Four hundred a year: the piece that joins a bought wheel to a gearbox shaft on an outdoor robot carrier. The shaft is 20 mm in diameter, with a 6 mm key 25 mm long that stands 2.5 mm proud. A sleeve on the shaft ends 24.5 mm inboard of the wheel's mounting face, and a washer and nut clamp from the outside. The shaft's 20 mm seat ends in a shoulder 5.5 mm outboard of that face, and the key ends 3 mm outboard of it. The wheel's pressed disc is 5 mm thick and flat out to 115 mm diameter. It has a 50.4 mm centre hole and four 11 mm holes on a 90 mm circle. The drive gives up to 87 Nm in both directions. Side force at the tyre adds 59 Nm of tilting. The wheel must come off without disturbing the shaft's nut.

The wheel should centre on a spigot and leave its bolts only to clamp. A 50 mm pilot, 6 mm high, does that and stands 1 mm through the disc. The flange is 114 mm across, as wide as the disc's flat allows, to resist tilting. At 10 mm thick it gives the four M10 bolts a full diameter of thread.

Boss and flange fill the 24.5 mm to the sleeve, and the pilot reaches 0.5 mm past the shaft's shoulder, so the nut clamps a solid stack. The key's flank carries 87,000 / 10 = 8.7 kN on 19 x 2.5 mm, or 183 MPa, which C45 bears. The 42 mm boss leaves 8 mm of wall over the keyway. The part is turned from a sawn blank, drilled, tapped and broached, then zinc plated against the wet.

The part in OpenSCAD (millimetres):

```openscad
// Hub. z runs outboard along the shaft: the sleeve ends at z = 63, and the wheel's mounting face is at z = 87.5.

$fn = 192;
eps = 0.01;

TRACK = 636;
TRAY_W = 444;
PLATE_T = 6;
DRIVE_X = TRAY_W / 2 + PLATE_T;
SHAFT_D = 20;
LEAD_IN = 0.5;
HUB_KEY = [6, 25, 3.5, 2.8, 78];
HUB_Z = 63;
HUB_BOSS_D = 42;
HUB_FLANGE_D = 114;
HUB_FLANGE_T = 10;
HUB_PILOT_D = 50;
HUB_PILOT_H = 6;
WHEEL_Z = TRACK / 2 - DRIVE_X;
RIM_T = 2.5;
WHEEL_PCD = 90;
HUB_FACE = WHEEL_Z - RIM_T;
HUB_TOP = HUB_FACE + HUB_PILOT_H;

module hub_keyway(key, bore) {
    translate([0, -key[0] / 2])
        square([bore / 2 + key[3], key[0]]);
}

// A through bore with a lead-in at both ends, from the top down.
function bore_line(d, low, high) = [
    [d / 2 + LEAD_IN, high],
    [d / 2, high - LEAD_IN],
    [d / 2, low + LEAD_IN],
    [d / 2 + LEAD_IN, low]
];

// One diameter of a turned piece, from the bottom up, with its chamfers.
function land(d, low, high, lead_low = 0, lead_high = 0) = concat(
    lead_low > 0 ? [[d / 2 - lead_low, low], [d / 2, low + lead_low]] : [[d / 2, low]],
    lead_high > 0 ? [[d / 2, high - lead_high], [d / 2 - lead_high, high]] : [[d / 2, high]]
);

HUB_LINE = concat(
    land(HUB_BOSS_D, HUB_Z, HUB_FACE - HUB_FLANGE_T, lead_low = 1),
    land(HUB_FLANGE_D, HUB_FACE - HUB_FLANGE_T, HUB_FACE, LEAD_IN, LEAD_IN),
    land(HUB_PILOT_D, HUB_FACE, HUB_TOP, lead_high = 1)
);

module hub() {
    difference() {
        rotate_extrude()
            polygon(concat(HUB_LINE, bore_line(SHAFT_D, HUB_Z, HUB_TOP)));

        translate([0, 0, HUB_Z - eps])
            linear_extrude(HUB_TOP - HUB_Z + 2 * eps) {
                hub_keyway(HUB_KEY, SHAFT_D);
                for (a = [45, 135, 225, 315])
                    rotate(a)
                        translate([WHEEL_PCD / 2, 0])
                            circle(5);  // M10
            }
    }
}

hub();
```
